This part fixes a skateboard's steering axle to the deck. The datum is the middle of its deck face, with x along the board and z away from the deck.

1. Four 10-32 deck bolts, 54 mm apart in x and 41.3 mm in y, centred on x = -5.
2. A steel kingpin leans 15° towards +x. A washer with a 21 mm flat sits square to it, centred at x = -18.6, z = 24.5.
3. The kingpin's head, 13.5 mm across and 4 mm high, bears 16.5 mm below that seat and must stay inside the deck face. Its splines need a 9.55 mm hole.
4. A pivot cup, 17 mm across and 10 mm deep with a 140° point, leans 21° towards -x. Its mouth is centred at x = 19.5, z = 16.
5. Loads: 97 N·m of bending at the middle of the kingpin's seat; 770 N into the cup with 600 N sideways; and 2,240 N sideways on the cup alone, when one wheel is pushed towards -x with 1,112 N.
6. Outdoor use, wet and grit. Low mass matters.
7. 200,000 a year.

Two leaning seats on a thin flange suit a casting, and the volume pays for a metal die. I use A356 aluminium, gravity die cast, treated to T6 and powder coated. The kingpin's hole, the socket and the bolt holes are machined.

The flange is 76.5 × 54 × 4.2 mm, with four 5.1 mm bolt holes. The tower is solid for 16.5 mm above the kingpin's head. With about 15.7 mm of full bore, the bending gives 6 × 97,000 / (9.55 × 15.7²) = 247 MPa in bearing, against about 300. A pocket in the deck face takes the head, and a cast cone at its roof leads the splines in.

The socket's side walls are about 2.4 mm thick at the mouth. Over 10 mm of depth, the 2,240 N pulls them with 2,240 / (2 × 2.4 × 10) = 47 MPa, against a yield of about 170. Bending at the foot of these walls comes on top and is not worked out here.

Between tower and boss, a saddle is scooped from both sides and leaves a central rib. A 3 mm relief from below thins the saddle's floor to under 4 mm. The flanks have 3° of draft.

The part in FreeCAD (millimetres):

```python
"""Baseplate."""

import FreeCAD as App
import Part
from FreeCAD import Vector
from math import degrees, radians, sin, tan

FLANGE_L, FLANGE_T, FLANGE_CORNER, DECK_EDGE_R, HEEL_Z = 76.5, 4.2, 4, 1, 2
FLANGE_W, BODY_W, RIB_W, DRAFT = 54, 23, 8, 3
EDGE_R, SMALL_R, BLEND_R, KNEE_R = 1.5, 0.8, 3, 6
TOWER_X, TOWER_Z, KINGPIN_LEAN, TOWER_BACK, TOWER_FRONT = -18.6, 24.5, 15, 11, 9.5
SOCKET_X, SOCKET_Z, PIVOT_LEAN, BOSS_BACK, BOSS_FRONT, SOCKET_D = 19.5, 16, 21, 10.5, 11, 17
RIB_TOP, STEP_R = (-7.5, 20), 2
SADDLE, SADDLE_R = [(-9.5, 32), (-8, 6.5), (6.5, 6.5), (26, 32)], [9, 10]
PANEL_L, PANEL_W, PANEL_DEPTH = 36, 7, 0.5
BOLT_D, BOLT_X, BOLT_ALONG, BOLT_ACROSS = 5.1, -5, 54, 41.3  # standard deck pattern for four 10-32 bolts
SOCKET_DEPTH, DRILL_POINT, KINGPIN_HOLE, LEAD_IN = 10, 140, 9.55, 0.5
ROOF_T, ROOF, POCKET_X, POCKET = 16.5, (17, 15.5), -22.5, (24, 17.5)  # the kingpin's seat, and the pocket for its head
RELIEF_X, RELIEF, RELIEF_DEPTH = -4, (30, 16), 3  # cores the saddle out from below
TOWER = App.Placement(Vector(TOWER_X, 0, TOWER_Z), App.Rotation(Vector(0, 1, 0), KINGPIN_LEAN))
SOCKET = App.Placement(Vector(SOCKET_X, 0, SOCKET_Z), App.Rotation(Vector(0, 1, 0), -PIVOT_LEAN))
SOCKET_TIP = SOCKET_DEPTH + SOCKET_D / 2 / tan(radians(DRILL_POINT / 2))


def slope(angle):
    return tan(radians(angle))


def on(frame, x):
    """A point on a leaning face, seen from the side."""
    point = frame.multVec(Vector(x, 0, 0))
    return point.x, point.z


def placed(shape, placement):
    shape.Placement = placement
    return shape


def loop(points, radii):
    """A closed wire through points, with a radius for each corner."""
    points = [Vector(x, y, 0) for x, y in points]
    corners = []
    for i, (corner, radius) in enumerate(zip(points, radii)):
        back = (points[i - 1] - corner).normalize()
        ahead = (points[(i + 1) % len(points)] - corner).normalize()
        half = back.getAngle(ahead) / 2
        reach = radius / tan(half)
        middle = corner + (back + ahead).normalize() * (radius / sin(half) - radius)
        corners.append((corner + back * reach, middle, corner + ahead * reach))
    edges = []
    for i, (start, middle, end) in enumerate(corners):
        edges.append(Part.LineSegment(corners[i - 1][2], start).toShape())
        if radii[i] > 0:
            edges.append(Part.Arc(start, middle, end).toShape())
    return Part.Wire(edges)


def outline(points, radii):
    """A face through points; all corners but the first and the last have a radius."""
    return Part.Face(loop(points, [0] + radii + [0]))


def rounded(length, width, radius=BLEND_R):
    """A rectangle with round corners."""
    x, y = length / 2, width / 2
    return loop([(-x, -y), (x, -y), (x, y), (-x, y)], [radius] * 4)


def slot(length, width):
    """A slot with round ends."""
    r = width / 2
    x = length / 2 - r
    return Part.Wire([
        Part.LineSegment(Vector(-x, -r, 0), Vector(x, -r, 0)).toShape(),
        Part.Arc(Vector(x, -r, 0), Vector(x + r, 0, 0), Vector(x, r, 0)).toShape(),
        Part.LineSegment(Vector(x, r, 0), Vector(-x, r, 0)).toShape(),
        Part.Arc(Vector(-x, r, 0), Vector(-x - r, 0, 0), Vector(-x, -r, 0)).toShape(),
    ])


def height(shape):
    return shape.CenterOfMass.z


def creases(body):
    """The edges at which two faces meet at an angle."""
    found = []
    for edge in body.Edges:
        middle = edge.discretize(3)[1]
        normals = [face.normalAt(*face.Surface.parameter(middle)) for face in body.ancestorsOfType(edge, Part.Face)]
        if degrees(normals[0].getAngle(normals[-1])) > 5:
            found.append(edge)
    return found


def baseplate_casting():
    end, side, lean = FLANGE_L / 2, FLANGE_W / 2, slope(DRAFT)

    # tower, rib and pivot boss
    profile = outline([(-end, 0), (HEEL_Z * lean - end, HEEL_Z), on(TOWER, -TOWER_BACK), on(TOWER, TOWER_FRONT), RIB_TOP,
                       on(SOCKET, -BOSS_BACK), on(SOCKET, BOSS_FRONT), (end - FLANGE_T * lean, FLANGE_T), (end, 0)],
                      [KNEE_R, BLEND_R, STEP_R, BLEND_R, BLEND_R, BLEND_R, KNEE_R])
    plate = placed(profile.extrude(Vector(0, 0, 2 * FLANGE_W)),
                   App.Placement(Vector(0, FLANGE_W, 0), App.Rotation(Vector(1, 0, 0), 90)))

    # flange and drafted flanks
    flank = [(side, 0), (side - FLANGE_T * lean, FLANGE_T), (BODY_W / 2, FLANGE_T),
             (BODY_W / 2 - TOWER_Z * lean, FLANGE_T + TOWER_Z)]
    section = outline(flank + [(-y, z) for y, z in reversed(flank)], [0, BLEND_R, 0, 0, BLEND_R, 0])
    plate = plate.common(placed(section.extrude(Vector(0, 0, 2 * FLANGE_L)),
                                App.Placement(Vector(-FLANGE_L, 0, 0), App.Rotation(Vector(1, 1, 1), 120))))
    corners = [e for e in plate.Edges
               if abs(e.CenterOfMass.x) > end - 1 and abs(e.CenterOfMass.y) > side - 1]
    plate = plate.makeFillet(FLANGE_CORNER, corners)

    # a scoop on each side of the rib
    saddle = placed(outline(SADDLE, SADDLE_R).extrude(Vector(0, 0, BODY_W)),
                    App.Placement(Vector(0, -RIB_W / 2, 0), App.Rotation(Vector(1, 0, 0), 90 - DRAFT)))
    inner = max(saddle.Faces, key=lambda face: face.CenterOfMass.y)
    saddle = saddle.makeFillet(BLEND_R, sorted(inner.Edges, key=height)[:-1])
    plate = plate.cut(saddle).cut(saddle.mirror(Vector(0, 0, 0), Vector(0, 1, 0)))

    plate = plate.makeFillet(EDGE_R, [e for e in creases(plate) if height(e) > DECK_EDGE_R])
    plate = plate.makeFillet(DECK_EDGE_R, min(plate.Faces, key=height).Edges)

    # for the kingpin's head
    roof = TOWER * App.Placement(Vector(0, 0, -ROOF_T), App.Rotation())
    pocket = Part.makeLoft([placed(rounded(*ROOF), roof), rounded(*POCKET).translated(Vector(POCKET_X, 0, 0))], True)
    pocket = pocket.makeFillet(SMALL_R, max(pocket.Faces, key=height).Edges)
    # a cast cone leads the splines in
    cone = placed(Part.makeCone(KINGPIN_HOLE / 2 + SMALL_R, SMALL_R, KINGPIN_HOLE / 2), roof)
    plate = plate.cut(pocket).cut(cone)

    # under the saddle
    inset = RELIEF_DEPTH * slope(2 * DRAFT)
    relief = Part.makeLoft([
        rounded(*RELIEF).translated(Vector(RELIEF_X, 0, 0)),
        rounded(RELIEF[0] - 2 * inset, RELIEF[1] - 2 * inset, BLEND_R - inset).translated(
            Vector(RELIEF_X, 0, RELIEF_DEPTH)
        ),
    ], True, True)
    relief = relief.makeFillet(EDGE_R, max(relief.Faces, key=height).Edges)
    plate = plate.cut(relief)

    # a sunk panel between the bolts
    inset = PANEL_DEPTH * slope(30)
    panel = Part.makeLoft([
        slot(PANEL_L, PANEL_W).translated(Vector(BOLT_X, BOLT_ACROSS / 2, FLANGE_T)),
        slot(PANEL_L - 2 * inset, PANEL_W - 2 * inset).translated(
            Vector(BOLT_X, BOLT_ACROSS / 2, FLANGE_T - PANEL_DEPTH)
        ),
    ], True, True)
    return plate.cut(panel).cut(panel.mirror(Vector(0, 0, 0), Vector(0, 1, 0)))


bolts = [
    Part.makeCylinder(BOLT_D / 2, TOWER_Z, Vector(BOLT_X + x, y, 0))
    for x in (-BOLT_ALONG / 2, BOLT_ALONG / 2)
    for y in (-BOLT_ACROSS / 2, BOLT_ACROSS / 2)
]
kingpin = placed(Part.makeCylinder(KINGPIN_HOLE / 2, ROOF_T, Vector(0, 0, -ROOF_T)), TOWER)

# drilled and chamfered socket for the pivot cup
r = SOCKET_D / 2
half_section = [(0, -SOCKET_TIP), (r, -SOCKET_DEPTH), (r, -LEAD_IN), (r + 2 * LEAD_IN, LEAD_IN), (0, LEAD_IN),
                (0, -SOCKET_TIP)]
socket = Part.Face(Part.makePolygon([Vector(x, 0, z) for x, z in half_section]))
socket = placed(socket.revolve(Vector(0, 0, 0), Vector(0, 0, 1), 360), SOCKET)

result = baseplate_casting()
for tool in bolts + [kingpin, socket]:
    result = result.cut(tool)
result = result.removeSplitter()
Part.show(result)
```
